Under a drone's dome, eight upright ribs form a cage round the electronics. They are held only at top and bottom, and I want them tied together at mid-height so that none can lean sideways.

Take the cage's axis and the floor plate's top face as datum. The ribs are 1.5 mm sheet, set radially every 45°, the first at 22.5°. Each has a slot 1.8 mm high, open towards the axis, with its lower edge 47 mm above the floor. The slot has a round end that reaches a radius of 75.4 mm. The ribs' inner edges lie at about 71 mm there, and their outer edges at about 85 mm. Keep everything inside a radius of 55 mm free for pillars and electronics.

The ribs are pushed in from outside, one after another, once your piece is in position. It carries no flight load, only knocks in handling. Eighty a year.

A flat ring does this in one piece. I cut it by laser from the ribs' own 1.5 mm sheet, 6061-T6, which slips into their 1.8 mm slots with 0.3 mm to spare.

The ring is 154 mm outside and 11 mm wide, so its inner edge lies at a radius of 66 mm, clear of the 55 mm kept free. Eight slots, 1.8 mm wide, open at the outer edge and reach in to 73.6 mm. Each meets a rib's slot in a half lap: the rib straddles the ring and the ring straddles the rib. That fixes the rib's angle and the ring's height without a screw. Since the ring's slots open outward, the ribs can enter from outside.

Behind each slot 7.6 mm of the ring's width remains, enough for a piece that sees only handling.

CAD program (CadQuery, mm):

```python
"""Cage hoop. The cage's axis is z; z = 0 is the ring's underside, 47 mm above the floor plate's top face."""

import cadquery as cq

PLATE = 1.5
BETWEEN = [22.5 + 45 * k for k in range(8)]  # the angles of the cage ribs
TAB_SLOT_W = PLATE + 0.3
HOOP_R = 77
HOOP_W = 11
HOOP_LAP_R = 74.5

slots = (
    cq.Workplane("XY")
    .polarArray(HOOP_LAP_R + HOOP_W / 2, BETWEEN[0], 360, len(BETWEEN))
    .slot2D(HOOP_W + TAB_SLOT_W, TAB_SLOT_W)
    .extrude(PLATE)
)

hoop = (
    cq.Workplane("XY")
    .circle(HOOP_R)
    .circle(HOOP_R - HOOP_W)
    .extrude(PLATE)
    .cut(slots)
)

result = hoop
```
